Sheet-steel skirts and plinths close the base of a measuring machine, and a post at each of its four corners holds them; 240 posts a year. Heights are from the floor. A side rail, 50 mm wide and 140 mm high, is welded to the post's inner face, centred at 182 mm. The panels' M5 screws enter from the machine's long side, 20.5 mm in from the post's end face, at 22, 48, 165 and 297 mm, through 3 mm of sheet. Screws are 10 mm long. The granite above has its underside at 342 mm and can sink 10 mm; at least 5 mm must stay free above the floor. The post carries the panels and a 500 N knock at their top edge. It is coated after welding.

Strength is not the issue. A 500 N knock at the top, 78 mm above the rail, gives 39 N m and about 2 MPa in a 60 mm square tube with a 5 mm wall. The screws decide the wall: 5 mm gives an M5 thread six turns, so no nuts or inserts are needed.

The post is S235 box tube, sawn to 322 mm. It runs from 8 to 330 mm above the floor, clear of the floor below and of the sinking granite above.

Four threads go through both opposite walls, 9.5 mm off the centre line. The same post then serves either long side and, turned half round, the other end of the machine, so one piece and one tapping jig cover all four corners. The threads are masked when the stand is coated.

CAD program (CadQuery, mm):

```python
"""Corner post. Tapped on both sides, so that it fits every corner."""

import cadquery as cq

SKIRT_X = 996
PANEL_T = 1.5
SKIRT_SCREW_X, SKIRT_SCREW_Z, PLINTH_SCREW_Z = 974, (165, 297), (22, 48)
CORNER_POST, CORNER_WALL, CORNER_Z = 60, 5, (8, 330)
CORNER_X = SKIRT_X - PANEL_T - CORNER_POST / 2


def square_bar(w, r):
    """A square bar with rounded corners, as long as the post."""
    return (
        cq.Workplane("XY", origin=(0, 0, CORNER_Z[0]))
        .rect(w, w)
        .extrude(CORNER_Z[1] - CORNER_Z[0])
        .edges("|Z")
        .fillet(r)
    )


screw_holes = (
    cq.Workplane("XZ")
    .pushPoints([(SKIRT_SCREW_X - CORNER_X, z) for z in SKIRT_SCREW_Z + PLINTH_SCREW_Z])
    .circle(5 / 2)
    .extrude(CORNER_POST, both=True)
)

post = (
    square_bar(CORNER_POST, 2 * CORNER_WALL)
    .cut(square_bar(CORNER_POST - 2 * CORNER_WALL, CORNER_WALL))
    .cut(screw_holes)
)

result = post
```
